At the air inlet of a passive accelerator card, two memory power stages and nearby supply parts heat the metal deck above them. Something must pass up to 10 W from the deck into the air.

Positions are in mm: x from the card's bracket, y above its finger edge.

- The deck is flat and painted. It has four 2.4 holes for M2 screws from below, at x 215 and 241, y 33.5 and 77.6. The screws stand 2.7 out of the deck.
- Free room: x 191 to 263, y 24.4 to 101.4, and 24 above the deck.
- Air runs along x toward the bracket, 15 l/s, and goes on to a dense main heatsink, so little pressure may be lost here.
- Yearly need: 200,000.

Ten watts in fast air need little area, and the main heatsink needs the pressure. A coarse comb suits both, and it can be extruded in 6063-T6, sawn to 69 and black anodised.

Sixteen fins stand at 4.9 pitch on a 2.6 base, 23 high overall. They taper from 1.3 to 1.1, which leaves gaps of 3.6 at the root. That is over a sixth of their 20.4 height, so the extrusion die's tongues are stout enough.

The surface is about 0.049 m². At an assumed 50 W/m²K, 10 W raises it by some 4 K. Spread over the base's 0.005 m², an assumed 0.1 of paint at 0.2 W/mK adds another 1 K.

The comb is 74.8 wide and leaves 1 mm under the ceiling. Its four M2 holes fall midway between fins, so the drill passes through the base without touching one; the base gives 2.6 of thread. The corner with the three lowest fins is milled back by 8 at the inlet end.

The part in CadQuery (millimetres):

```python
"""Regulator sink.

The origin lies on the deck at the card's x 193, y 62.9: the end away from the air inlet, midway across the comb.
X and Y run as on the card, Z up from the deck.
"""

import cadquery as cq

HEIGHT = 96.5
M2 = 2
SINK_FINS = 16
SINK_PITCH = 4.9
SINK_H = 23
SINK_ROOT = 1.3
SINK_TIP = 1.1
FRONT_FINS, SET_BACK = 13, 8  # 13 fins reach the inlet end, at +X; the three lowest in Y stop 8 short of it
SINK_STEP = (SINK_FINS / 2 - FRONT_FINS) * SINK_PITCH
SINK_L, SINK_BASE = 69, 2.6
SINK_HOLES = [(x, y) for x in (22, 48) for y in (-6 * SINK_PITCH, 3 * SINK_PITCH)]


def sink_section():
    """The extruded comb in Y and Z."""
    ys = [(k - (SINK_FINS - 1) / 2) * SINK_PITCH for k in reversed(range(SINK_FINS))]
    comb = [c for y in ys for c in ((y + SINK_ROOT / 2, SINK_BASE), (y + SINK_TIP / 2, SINK_H), (y - SINK_TIP / 2, SINK_H), (y - SINK_ROOT / 2, SINK_BASE))]
    return [(comb[-1][0], 0), (comb[0][0], 0), *comb[1:-1]]


sink = (
    cq.Workplane("YZ")
    .polyline(sink_section())
    .close()
    .extrude(SINK_L)
    .edges("|X and (not <Z)")
    .fillet(0.4)
)
step = cq.Workplane("XY", origin=(SINK_L - SET_BACK, SINK_STEP - HEIGHT, 0)).box(
    SET_BACK, HEIGHT, SINK_H, centered=False
)
holes = cq.Workplane("XY").pushPoints(SINK_HOLES).circle(M2 / 2).extrude(SINK_BASE + 1)

result = sink.cut(step).cut(holes)
```
